The mechanism of a circuit breaker sits between two steel plates. Three equal cross pieces hold these plates apart, and each also serves as a stop for a moving part.

- The plates are 2 mm thick and their inner faces must stand 34 mm apart. Each has a reamed 4 mm hole for either end of the piece.
- The piece must hold both plates by itself. Outside them, at the tightest of the three places, there is only 1.16 mm to the case.
- One piece stops the cradle and one the middle contact arm. Both must come to rest with their edge 3 mm from the hole's axis.
- The third stands in a latch's slot, 6.6 mm wide, and must let it slide.
- Two springs, pulling 186 N together, drive the parts that strike the stops. The contacts open in about 10 ms, so these are blows.
- Needed: 6,000 a year.

All three places suit a 6 round bar: it puts the stop face 3 from the axis and leaves 0.3 on each side in the 6.6 slot. One part then does three jobs.

Both ends are turned down to 4.03, a press fit in the 4 holes. The shoulders, 34 apart, set the distance between the plates. The ends are 2 long and finish flush, as there is hardly any room outside.

As a steady load at mid-span, 186 N would bend the bar with 186 x 36 / 4 = 1,670 N mm, or 79 MPa. A blow multiplies that, and a dented stop would shift the end position, so I use heat-treated 42CrMo4. It is bought as bright bar, whose surface serves as it is, and only the ends are machined. Chamfers of 0.3 lead them into the holes. The finish is black.

The part in build123d (millimetres):

```python
"""Frame spacer."""

from build123d import *

XZ = Plane.XZ
PRESS = 0.03
SHAFT_D = 6
PIN_D = 4
FRAME_T, FRAME_Y = 2, 17


def lathe(profile):
    """Revolves (radius, z) corners about Z."""
    with BuildSketch(XZ) as sketch:
        with BuildLine():
            Polyline(profile, close=True)
        make_face()
    revolve(sketch.sketch, Axis.Z)


def journal(shoulder, d):
    """(radius, z) corners of a shaft's end in a frame plate."""
    end, r = FRAME_Y + FRAME_T, d / 2
    return [(r, shoulder), (r, end - 0.3), (r - 0.3, end), (0, end)]


def other_end(corners):
    return [(r, -z) for r, z in corners[::-1]]


def frame_spacer_profile():
    half = [(SHAFT_D / 2, FRAME_Y), *journal(FRAME_Y, PIN_D + PRESS)]
    return other_end(half) + half


profile = frame_spacer_profile()

with BuildPart() as piece:
    lathe(profile)

result = piece.part
```
